Design the fork that joins a clutch pedal to the steel pushrod of its master cylinder. Zero is the pedal pin's axis.

The pedal arm is 5 mm thick and reaches up to 15 mm past the pin toward the rod. The pin is 10 mm; its wire retainer snaps over two round lugs of 4 mm, 19 mm apart and 8 mm from the pin on the rod's side. The rod is 7.5 mm thick and ends 24.5 mm from the pin. It has two grooves, 6.3 mm in diameter and 2.6 mm wide, that end nearest the pin at 27.4 and 38.9 mm.

Distance from pin to rod must need no adjustment. Loads: 1140 N push, 980 N pull for a moment. It sits in the cabin, and we build 300,000 a year.

Moulding the fork over the rod sets the length in the tool and saves a thread and its adjustment. PA6-GF30 flows into the two grooves and locks there. The neck is 13.5 mm across, an even 3 mm round the rod, and 4 mm of plastic separates the rod's end from the gap.

A slide forms the gap. Draft makes it 5.7 mm wide at its floor and 6.1 mm at the pin, so the 5 mm arm fits everywhere. The floor lies 20.5 mm from the pin, clear of the arm.

The 10.2 mm holes lie along the mould's opening direction. Round eyes, 22 mm across, thicken the cheeks to 5.4 mm each at the pin. Less the holes' chamfers, the push gives 1140 / (10 × 10.1) = 11 MPa of bearing pressure. The retainer's lugs are moulded on the cheeks' edges.

The part in CadQuery (millimetres):

```python
"""Clevis. From the mouth of its neck; the pedal pin lies along y."""

import math

import cadquery as cq

DRAFT = 0.6
BALL_D = 10.5
BALL_Z = 34.5
BOOT_END = 92.5
BEAD_L = 2.6
ROD_D, CLEVIS_Z = 7.5, 119.5
ROD_GROOVE_D, ROD_IN_CLEVIS, ROD_GROOVES = 6.3, 21, (4, 15.5)
ROD_L = CLEVIS_Z + ROD_IN_CLEVIS - BALL_Z
ROD_GROOVE_Z = [BOOT_END - BEAD_L - BALL_Z, *(CLEVIS_Z - BALL_Z + z for z in ROD_GROOVES)]
CLEVIS_NECK_D, BRIDGE_Z, GAP_Z, PIN_Z = 13.5, 20.5, 25, 45.5
FORK_W, FORK_H, GAP, EYE_D, EYE_H, PIN_D = 16.5, 14.5, 6, 22, 17, 10.2
CHEEK_W, LUG_Z, LUG_X, LUG_R = 19, 37.5, 9.5, 2
MARK_D, MARK_DEPTH, MARK_SPAN, STAMP_Z = 3, 0.15, 17, 3.5


def ring_groove(d, z, width):
    """Ring that cuts a groove rolled down to diameter d."""
    return cq.Workplane("XY", origin=(0, 0, z)).circle(2 * d).circle(d / 2).extrude(width)


def make_pushrod():
    """About the ball's centre; one groove takes the boot, two key the clevis."""
    rod = (
        cq.Workplane("XY")
        .circle(ROD_D / 2)
        .extrude(ROD_L)
        .faces(">Z")
        .edges()
        .fillet(0.4)
        .union(cq.Workplane("XY").sphere(BALL_D / 2))
    )
    for z in ROD_GROOVE_Z:
        rod = rod.cut(ring_groove(ROD_GROOVE_D, z, BEAD_L))
    return rod


def clevis_gap():
    bottom_y = (GAP - 0.3) / 2
    top_y = bottom_y + PIN_Z * math.tan(math.radians(DRAFT))
    return (
        cq.Workplane("YZ", origin=(-EYE_D, 0, 0))
        .polyline([(-bottom_y, GAP_Z), (bottom_y, GAP_Z),
                   (top_y, GAP_Z + PIN_Z), (-top_y, GAP_Z + PIN_Z)])
        .close()
        .extrude(2 * EYE_D)
        .faces("<Z")
        .edges("|X")
        .fillet(0.8)
    )


# the fork's flanks run on up into the cheeks, the cheeks' lower edges run in to the axis
cheek_z = LUG_Z - LUG_R - 0.5
cheek_x = EYE_D / 2 - 0.3
flank_x = FORK_W / 2 + (CHEEK_W - FORK_W) / 2 * (PIN_Z - BRIDGE_Z) / (cheek_z - BRIDGE_Z)
keel_z = cheek_z - CHEEK_W / 2 * 0.3 / (cheek_x - CHEEK_W / 2)

# one half of the fork, from the middle plane outward
clevis = (
    cq.Workplane("XZ")
    .polyline([(-FORK_W / 2, BRIDGE_Z), (FORK_W / 2, BRIDGE_Z), (flank_x, PIN_Z), (-flank_x, PIN_Z)])
    .close()
    .extrude(FORK_H / 2, taper=1)
    .polyline([(0, keel_z), (cheek_x, cheek_z + 0.3), (cheek_x, PIN_Z),
               (-cheek_x, PIN_Z), (-cheek_x, cheek_z + 0.3)])
    .close()
    .extrude(FORK_H / 2, taper=1)
    .pushPoints([(LUG_X, LUG_Z), (-LUG_X, LUG_Z)])  # lugs for the pin's retaining clip
    .circle(LUG_R)
    .extrude(FORK_H / 2, taper=1)
    .moveTo(0, PIN_Z)
    .circle(EYE_D / 2)
    .extrude(EYE_H / 2, taper=1)
    .mirror("XZ", union=True)
)

neck_section = (
    cq.Sketch()
    .polygon([(0, 0), (CLEVIS_NECK_D / 2, 0), (CLEVIS_NECK_D / 2, BRIDGE_Z - 0.6),
              (FORK_H / 2 - 0.1, BRIDGE_Z + 0.3), (0, BRIDGE_Z + 0.3), (0, 0)])
    .vertices(cq.selectors.NearestToPointSelector((CLEVIS_NECK_D / 2, 0, 0)))
    .fillet(0.6)
    .reset()
    .vertices(cq.selectors.NearestToPointSelector((CLEVIS_NECK_D / 2, BRIDGE_Z - 0.6, 0)))
    .fillet(0.8)
    .reset()
)
neck = cq.Workplane("XZ").placeSketch(neck_section).revolve(360, (0, 0, 0), (0, 1, 0))
clevis = clevis.union(neck).cut(clevis_gap())

for side in (1, -1):
    eye_face = cq.Plane((0, side * EYE_H / 2, PIN_Z), (1, 0, 0), (0, side, 0))
    clevis = (
        clevis.copyWorkplane(cq.Workplane(eye_face))
        .cskHole(PIN_D, PIN_D + 0.8, 90, EYE_H / 2)
        .rarray(MARK_SPAN, 1, 2, 1)  # ejector marks
        .hole(MARK_D, MARK_DEPTH)
    )

# date stamp's seat
stamp_face = cq.Plane((0, CLEVIS_NECK_D / 2, STAMP_Z), (1, 0, 0), (0, 1, 0))
clevis = clevis.copyWorkplane(cq.Workplane(stamp_face)).hole(MARK_D + 0.6, 3 * MARK_DEPTH)

result = clevis.cut(make_pushrod().translate((0, 0, BALL_Z - CLEVIS_Z)))
```
